Design the right long wall of a small indoor rover's open box; it carries one gearmotor, 22.5 mm high and centred on the wheel axis, on its outside. Measured from its lower corner at the drive end, the wheel axis lies 19.5 mm along and 23 mm up. A 1.5 mm steel plate, 42 mm high and centred on that height, lies between motor and wall. Past the plate come a 5.4 mm shaft stub on the axis, 7 mm long, a 4 mm locating pip 11.5 mm further along, 0.5 mm long, and two M3 screws 20.5 mm along from the axis and 8.75 mm above and below it, with nuts inside.

The end walls receive this wall between faces 194 mm apart. The floor is 3 mm thick and 99.8 mm wide, flush with the lower edge, and the box is 106 mm wide outside. The wheel puts about 3 N on the wall, 37 mm out from its face. Ten are needed a year.

The load is small: 3 N x 37 mm is 111 N mm, which over the 20 mm from the lower screw to the gearbox's top edge pulls that screw with about 6 N. Plywood is ample, and a router cuts outline, holes and rebate without tooling.

The wall is 194 mm long and 45 mm high, which takes the plate's 42 mm of height with 2 mm below it and 1 mm above. At 5 mm thick it lets the shaft stub come through by 2 mm. The stub's hole is 8 mm, so the turning shaft has 1.3 mm all round. The pip gets a 5 mm hole and the screws 3.4 mm ones, which leaves the screws to do the locating.

Along the lower inside edge runs a rebate 3 mm high and 2 mm deep. The floor's edge sits in it with 0.1 mm for glue, and 3 mm of wall remains outside to hide the joint.

The model, in FreeCAD:

```python
"""Right wall, lying with its inner face up. Origin in the middle of the outer face: x runs away from the drive end, y toward the upper edge."""

import FreeCAD as App
import Part
from FreeCAD import Vector

BOX_L = 200
BOX_H = 45
BOX_Z = 9.5  # ground clearance
WALL_T = 5
FLOOR_T = 3
REBATE = 2  # depth of the rebates for floor and long walls
LONG_WALL_L = BOX_L - 2 * (WALL_T - REBATE)
TYRE_D = 65
AXLE_X, AXLE_Z = 22.5, TYRE_D / 2
BOLT_X = 20.5
BOLT_PITCH = 17.5
BOLTS = [(BOLT_X, s * BOLT_PITCH / 2) for s in (-1, 1)]
MODULE = 0.5
MESH_4 = (14, 32)
GEAR_X = MODULE * sum(MESH_4) / 2
STUB_HOLE, PIP_HOLE, BOLT_HOLE = 8, 5, 3.4
MOTOR_HOLES = [((0, 0), STUB_HOLE), ((GEAR_X, 0), PIP_HOLE), *[(p, BOLT_HOLE) for p in BOLTS]]
WALL_AXLE = Vector(AXLE_X - BOX_L / 2, AXLE_Z - BOX_Z - BOX_H / 2, 0)

corner = Vector(-LONG_WALL_L / 2, -BOX_H / 2, 0)
wall = Part.makeBox(LONG_WALL_L, BOX_H, WALL_T, corner)
holes = [Part.makeCylinder(d / 2, WALL_T, WALL_AXLE + Vector(*at)) for at, d in MOTOR_HOLES]
wall = wall.cut(holes)

# rebate for the floor
rebate = Part.makeBox(LONG_WALL_L, FLOOR_T, REBATE, corner + Vector(0, 0, WALL_T - REBATE))
wall = wall.cut(rebate)

result = wall.removeSplitter()
Part.show(result)
```
